A radiometer checks itself against two black bodies, small discs 10 mm across and 3 mm thick. One is heated to 137 °C while gas at -150 °C streams past, and only 10 W is available. Each disc needs a holder that insulates it from the aluminium hood and from the stream.

The holder sits in a 14 mm hole through the hood's 3.2 mm wall. Behind the wall a rotor turns with a gap of only 0.7 mm, which must stay free. On the outside, the hood's nose rises beside the hole: its surface starts 7.4 mm from the hole's axis and leans away from it at 45 degrees. The disc faces the rotor. Its lead, 1.6 mm thick, leaves at the back. Two holders are needed for the one instrument.

The temperature difference is 287 K, so with 10 W the holder may pass at most 0.035 W/K. Phenolic laminate with thick walls gets there: I estimate 0.03 W/K, or 8.6 W, which a test must confirm.

It is a turned cup. A spigot of 13.9 mm fits the hood's hole and is 3.2 mm long, like the wall, so nothing enters the rotor's gap. Outside the hood the cup widens to 20 mm, which puts 3 to 5 mm of phenolic round the disc and another 5 mm behind it.

It can't widen at once, because the hood's nose is in the way. A 45-degree shoulder runs parallel to the nose and clears it by about 0.4 mm.

The disc lies at the bottom of a 10.1 mm bore, 4.2 mm back from the front edge, out of the stream. A 2 mm hole lets its lead out.

CAD program (FreeCAD, mm):

```python
"""Black body cup. It insulates a black body from the hood and the stream."""

import FreeCAD as App
import Part
from FreeCAD import Vector

APERTURE_D = 14
TARGET_D, TARGET_H, TARGET_Z, TARGET_CUP_D, TARGET_CUP_Z = 10, 3, 5, 20, (0.8, 4, 13)
GLUE = 0.05


def outline(*points):
    """A closed half section in the XZ plane."""
    corners = [Vector(x, 0, z) for x, z in points]
    return Part.Face(Part.makePolygon(corners + corners[:1]))


(front, neck, back), spigot, r, bore = TARGET_CUP_Z, APERTURE_D / 2 - GLUE, TARGET_CUP_D / 2, TARGET_D / 2 + GLUE
cup = outline(
    (bore, front),
    (spigot, front),
    (spigot, neck),
    (r, neck + r - spigot),
    (r, back - 1),
    (r - 1, back),
    (1, back),
    (1, TARGET_Z + TARGET_H),
    (bore, TARGET_Z + TARGET_H),
).revolve(Vector(0, 0, 0), Vector(0, 0, 1), 360)

result = cup
Part.show(result)
```
